- Props the front of a bicycle's front carrier on the fork, astride the wheel.
- Datum: the line through two M5 tapped holes in the fork's ends, and the middle plane.
- Fork ends: flat outer faces 110 mm apart. Their plates reach about 9 mm above the holes.
- Carrier: a flat steel bracket, 22 mm wide, crosses the middle plane. Its underside is about 353 mm from the datum, measured along the hoop, and is joined to it.
- Wheel: a tyre 47 mm wide turns between the legs.
- Load: 140 N down at the middle of the top, potholes included.
- Spray and salt.
- 20,000 per year.

A single bent rod can make both legs and the top. I use 6 mm mild steel with 18 mm bends; the legs' centres are 112 mm apart and the top is 350 mm from the screw holes.

The top is the loaded span: 140 N × 112 mm / 4 = 3.9 N m, or 185 MPa on a 21.2 mm³ modulus, under the 235 MPa yield. The corners are stiff, so the true figure is lower.

For the screws I press each end flat instead of welding on separate eyes, which saves two pieces and two welds. The flat is 17 mm long, 11.8 mm wide and 2.4 mm thick, the same area as the rod. It lies against the fork's face, and its 5.3 mm hole leaves 3.2 mm of metal on each side. The rod returns to round only above the fork plate. Powder coat follows the welding to the bracket.

The model, in FreeCAD:

```python
"""Carrier hoop."""

import math

import FreeCAD as App
import Part
from FreeCAD import Vector

RAKE = 58
FRONT_HALF = 50
DROPOUT_T = 5
FRONT_RACK_EYE = (18, 23)
ROD_D = 6
CARRIER_VIEW = App.Placement(Vector(88, 0, 398), App.Rotation(Vector(0, 1, 0), 13))
TONGUE_T = 4
TONGUE_Z = -36
FLAT_LENGTH, FLAT_HOLE, HOOP_HOLE, HOOP_BEND = 17, 8, 5.3, 18
HOOP_FOOT = Vector(FRONT_RACK_EYE[0] + RAKE, 0, FRONT_RACK_EYE[1])
HOOP_TOP = CARRIER_VIEW.multVec(Vector(197, 0, TONGUE_Z - (TONGUE_T + ROD_D) / 2))
HOOP_RUN = (HOOP_TOP - HOOP_FOOT).Length
HOOP_Y = FRONT_HALF + DROPOUT_T + 0.2 * ROD_D

blend = 1.2 * ROD_D
flat_end = FLAT_LENGTH - FLAT_HOLE
rod_end = flat_end + blend

# The bent rod, from foot to foot
bend_y = HOOP_Y - HOOP_BEND
bend_z = HOOP_RUN - HOOP_BEND
mid = HOOP_BEND * math.sqrt(0.5)
p1 = Vector(0, HOOP_Y, rod_end)
p2 = Vector(0, HOOP_Y, bend_z)
p3 = Vector(0, bend_y, HOOP_RUN)
p4 = Vector(0, -bend_y, HOOP_RUN)
p5 = Vector(0, -HOOP_Y, bend_z)
p6 = Vector(0, -HOOP_Y, rod_end)
path = Part.Wire([
    Part.LineSegment(p1, p2).toShape(),
    Part.Arc(p2, Vector(0, bend_y + mid, bend_z + mid), p3).toShape(),
    Part.LineSegment(p3, p4).toShape(),
    Part.Arc(p4, Vector(0, -bend_y - mid, bend_z + mid), p5).toShape(),
    Part.LineSegment(p5, p6).toShape(),
])
profile = Part.Wire(Part.makeCircle(ROD_D / 2, p1, Vector(0, 0, 1)))
piece = path.makePipeShell([profile], True, False)

# The flattened feet, blended into the rod
half_w = 1.96 * ROD_D / 2
half_t = 0.4 * ROD_D / 2
for y in (HOOP_Y, -HOOP_Y):
    outline = Part.makePolygon([
        Vector(-half_w, y - half_t, flat_end),
        Vector(half_w, y - half_t, flat_end),
        Vector(half_w, y + half_t, flat_end),
        Vector(-half_w, y + half_t, flat_end),
        Vector(-half_w, y - half_t, flat_end),
    ])
    flat = Part.Face(outline).extrude(Vector(0, 0, -FLAT_LENGTH))
    rod = Part.Wire(Part.makeCircle(ROD_D / 2, Vector(0, y, rod_end), Vector(0, 0, 1)))
    neck = Part.makeLoft([outline, rod], True)
    piece = piece.fuse(flat).fuse(neck)

# One bore through both feet
bore = Part.makeCylinder(HOOP_HOLE / 2, 140, Vector(0, -70, 0), Vector(0, 1, 0))

result = piece.cut(bore)
Part.show(result)
```
